Behind an opening in a mobile robot's tail, this part carries the service fittings and keeps the battery from sliding out. 300 a year.

Datum: base plate top, outer face of the fittings' wall, mid-width; x forward.
- Battery: 14 kg, 266 mm wide, rear face at x 53, underside at z 12.
- Two switches and a socket, all for 22 mm panel holes, at y 0 and ±54, z 110; they reach up to 44 mm inward.
- Charging block at z 62: M4 screws at y ±50; its nuts need 82 × 26 mm free.
- M12 grease nipple at y 80, z 68.
- Socket at y −80, z 68: body 12 × 44 mm, upright, M3 screws 56 mm apart.
- Opening in the cover: 192 × 100 mm, centred at z 86. The panel should fill it.
- Hand force: 100 N on a switch.
- The base can be tapped.
- It comes off to change the battery, once the cover has been lifted off.

One bent sheet can be both wall and battery stop. I cut 3 mm S235 by laser, with all openings in the same pass, and bend it to a channel.

The wall is 204 mm wide and 138 mm high. That overlaps the opening by 6 mm at each side and 2 mm at the top, so no gap shows when one looks straight in.

The foot runs 52.5 mm forward and turns up into a lip 28 mm high. The lip ends 0.5 mm behind the battery and covers its lowest 16 mm. The same depth leaves 9 mm between the switches and the battery.

A push on a switch bends the wall at its foot: 100 × 110 / (204 × 3² / 6) = 36 MPa. Two M6 screws through the foot hold the panel, and with them out it swings clear for the battery.

The part in CadQuery (millimetres):

```python
"""Rear panel. The lip of its foot keeps the battery from sliding out."""

import cadquery as cq

CLEAR = {3: 3.4, 4: 4.5, 5: 5.5, 6: 6.6, 8: 9}


def around(centres, pattern):
    return [(cx + x, cy + y) for cx, cy in centres for x, y in pattern]


BUTTON_HOLE = 22.3
BASE_Z = 24
BASE_T = 8
DECK = BASE_Z + BASE_T
RIB_H = 28
BATTERY_X = -323
BATTERY_L = 180
BATTERY_PLAY = 1
PANEL_X, PANEL_T, PANEL_W, PANEL_TOP, PANEL_SCREWS, PANEL_SWITCH_Y, PANEL_SWITCH_Z = -466, 3, 204, 170, [(32, -92), (32, 92)], (54, 0, -54), 142
SERVICE_Y = 80
SERVICE_Z = 100
BULKHEAD_D = 12
HARNESS_BODY = (12, 28, 16)
HARNESS_HOOD = (16, 46, 14)
SOCKET_SCREWS = [(0, -28), (0, 28)]
DOCK_Z = 94
DOCK_SCREWS = [(-50, 0), (50, 0)]

HARNESS_HOLES = around([(-SERVICE_Y, SERVICE_Z - DECK)], SOCKET_SCREWS)

lip = BATTERY_X - (BATTERY_L + BATTERY_PLAY) / 2 - PANEL_X
bend = 2 * PANEL_T  # outer radius; the inner one is PANEL_T

# The bent sheet
panel = (
    cq.Workplane("XZ")
    .moveTo(0, PANEL_TOP - DECK)
    .lineTo(0, bend)
    .tangentArcPoint((bend, 0), relative=False)
    .lineTo(lip - bend, 0)
    .tangentArcPoint((lip, bend), relative=False)
    .lineTo(lip, RIB_H)
    .lineTo(lip - PANEL_T, RIB_H)
    .lineTo(lip - PANEL_T, bend)
    .tangentArcPoint((lip - bend, PANEL_T), relative=False)
    .lineTo(bend, PANEL_T)
    .tangentArcPoint((PANEL_T, bend), relative=False)
    .lineTo(PANEL_T, PANEL_TOP - DECK)
    .close()
    .extrude(PANEL_W / 2, both=True)
)

# Screw holes in the foot
panel = panel.cut(
    cq.Workplane("XY").pushPoints(PANEL_SCREWS).circle(CLEAR[6] / 2).extrude(PANEL_T)
)

# Round holes in the panel
for points, diameter in [
    ([(y, PANEL_SWITCH_Z - DECK) for y in PANEL_SWITCH_Y], BUTTON_HOLE),
    (around([(0, DOCK_Z - DECK)], DOCK_SCREWS), 4),
    ([(SERVICE_Y, SERVICE_Z - DECK)], BULKHEAD_D + 0.5),
    (HARNESS_HOLES, CLEAR[3]),
]:
    panel = panel.cut(
        cq.Workplane("YZ").pushPoints(points).circle(diameter / 2).extrude(PANEL_T)
    )

# Openings for the dock and the harness
dock = (
    cq.Workplane("YZ")
    .center(0, DOCK_Z - DECK)
    .rect(82, 26)
    .extrude(PANEL_T)
    .edges("|X")
    .fillet(5)
)
harness = (
    cq.Workplane("YZ")
    .center(-SERVICE_Y, SERVICE_Z - DECK)
    .rect(HARNESS_BODY[0] + 1, HARNESS_HOOD[1] - 1)
    .extrude(PANEL_T)
    .edges("|X")
    .fillet(1.5)
)

result = panel.cut(dock).cut(harness)
```
